The front of our robot's red shell has two oblong openings that should look like deep black recesses. Please design what goes behind them.

Datum: the inner face of the shell's wall, which is 3 mm painted ABS and flat around the opening. The opening is 92 x 34 with fully round ends. There is 20 mm of free depth behind the wall, and at least 5 mm of practically flat wall all round.

It must keep rain out, stay black in the sun, and stand a careless push of 50 N from the front. No fixings may show. We'll need ten a year.

Ten small black pockets a year don't justify a mould, so they are printed, in ASA because it keeps its colour in sunlight.

The pocket repeats the opening, 92 x 34, and is 14 deep, enough to read as a dark recess. Walls and floor are 2 mm, and the whole insert takes 16 of the 20 mm behind the wall.

A rim 5 wide all round is bonded to the inside of the shell, so nothing shows from the front and the joint keeps the rain out. Its area is about 1,190 mm², so a 50 N push loads the adhesive with only 0.04 MPa.

The insert is printed standing on its floor. The rim would then overhang the wall by 3 mm, so its underside is a 45 degree slope, which prints without support.

CAD program (FreeCAD, mm):

```python
"""Recess insert. A black pocket behind each front opening; its rim is bonded at z = 0."""

import FreeCAD as App
import Part
from FreeCAD import Vector

RECESS_W = 92
RECESS_H = 34
RECESS_DEEP, RECESS_WALL, RECESS_RIM = 14, 2, 5


def slot(width, height, depth):
    """A solid slot, centred on the z axis, from z = -depth up to z = 0."""
    r = height / 2
    x = width / 2 - r
    z = -depth
    wire = Part.Wire([
        Part.LineSegment(Vector(-x, -r, z), Vector(x, -r, z)).toShape(),
        Part.Arc(Vector(x, -r, z), Vector(x + r, 0, z), Vector(x, r, z)).toShape(),
        Part.LineSegment(Vector(x, r, z), Vector(-x, r, z)).toShape(),
        Part.Arc(Vector(-x, r, z), Vector(-x - r, 0, z), Vector(-x, -r, z)).toShape(),
    ])
    return Part.Face(wire).extrude(Vector(0, 0, depth))


recess = slot(RECESS_W + 2 * RECESS_RIM, RECESS_H + 2 * RECESS_RIM, RECESS_RIM)
bottom_edges = [e for e in recess.Edges if e.CenterOfMass.z < -RECESS_RIM + 0.01]
recess = recess.makeChamfer(RECESS_RIM - RECESS_WALL, bottom_edges)
recess = recess.fuse(
    slot(RECESS_W + 2 * RECESS_WALL, RECESS_H + 2 * RECESS_WALL, RECESS_DEEP + RECESS_WALL)
).removeSplitter()
recess = recess.cut(slot(RECESS_W, RECESS_H, RECESS_DEEP))

result = recess.removeSplitter()
Part.show(result)
```
